- Opens, meters and shuts an air supply of up to 7 bar as a knob is turned by hand; the setting must stay put.
- Datum: z 0 at the panel face, positive outwards. Positions are for one turn open.
- Guide bore: 6 mm, z -3 to 7, to be sealed on the stem.
- Female thread: M8×0.75, z -4.5 to -15.5. In front of it a 7.25 mm bore ends in a face at z -3, which limits opening to two more turns.
- Chamber: 9 mm bore behind the thread; air enters at z -18.5.
- Seat: 6 mm recess from z -23.5 to -27, then a 90° chamfer from 3 mm down to a 2 mm bore at z -27.5. The bore is 3.5 mm long.
- Knob: pushed on, 18 splines, 5.5 mm bore, 10 mm deep with a tapered mouth, bottom of bore at z 26.5.
- Air pushes the stem outwards with 0.7 MPa × 28 mm² = 20 N.
- Yearly need: 4,000.

Fine control and a tight shut-off ask for two shapes at the tip. A pin tapering from 1.98 to 1.75 mm meters in the 2 mm bore for two turns and leaves it in the third. Its gap grows from 0.06 to 0.74 mm². Behind it a 90° cone shuts on the chamfer and is too blunt to wedge.

The needle is turned from C360 brass bar, which cuts fine threads cleanly. The M8×0.75 thread carries the 20 N. With the O-ring's friction it holds the setting.

The 5.95 mm stem has a groove 4.4 mm in diameter and 1.5 mm wide. A ring of 1 mm cord is squeezed 20% there. A 7 mm shoulder at z -4.5 meets the face at z -3 after two turns.

Behind the thread the needle narrows to 4 mm, so air can pass round it in the recess. The outer 11 mm is knurled for the knob, while the bar behind is still whole and stiff.

CAD program (CadQuery, mm):

```python
"""Throttle needle."""

import cadquery as cq

KNOB_H = 15
KNOB_WALL = 1.5
VACUUM_KNOB_OUT = 13
KNURL_D = 5.6
KNURL_L = 11
THROTTLE_END = -31
GUIDE_END = -3
SPINDLE_D = 8
SPINDLE_PITCH = 0.75
SPINDLE_THREAD = (-7.5, -16)
STEM_D, STEM_GROOVE_D, STEM_GROOVE, STOP_D = 5.95, 4.4, (1.25, 2.75), 7
STEM_END, STOP_AT = VACUUM_KNOB_OUT + KNOB_H - KNOB_WALL, GUIDE_END - 2 * SPINDLE_PITCH
JOINT_L = 7.5
SEAT_D = 2
SEAT_MOUTH = 3
RECESS_L = 3.5
SEAT_AT = JOINT_L - RECESS_L - (SEAT_MOUTH - SEAT_D) / 2
CONE_AT = THROTTLE_END + SEAT_AT + SPINDLE_PITCH  # one turn open
CONE = [(SEAT_D + 2, CONE_AT + 1), (SEAT_D - 0.02, CONE_AT - 0.01), (SEAT_D - 0.25, CONE_AT - 1.5), (SEAT_D - 1, CONE_AT - 1.8)]


def turned(*corners):
    """A half section of (diameter, z) corners, revolved about Z."""
    return (
        cq.Workplane("XZ")
        .polyline([(d / 2, z) for d, z in corners])
        .close()
        .revolve(360, (0, 0, 0), (0, 1, 0))
    )


start, end = SPINDLE_THREAD
groove_start, groove_end = STEM_GROOVE
needle = turned(
    (0, STEM_END), (KNURL_D - 1, STEM_END), (KNURL_D, STEM_END - 0.5), (KNURL_D, STEM_END - KNURL_L), (STEM_D, STEM_END - KNURL_L - 0.5),
    (STEM_D, groove_end), (STEM_GROOVE_D, groove_end), (STEM_GROOVE_D, groove_start), (STEM_D, groove_start),
    (STEM_D, STOP_AT), (STOP_D, STOP_AT), (STOP_D, start + 0.5), (SPINDLE_D, start), (SPINDLE_D, end + 0.5), (STOP_D, end),
    (CONE[0][0], end), *CONE, (0, CONE[-1][1]),
)

result = needle
```
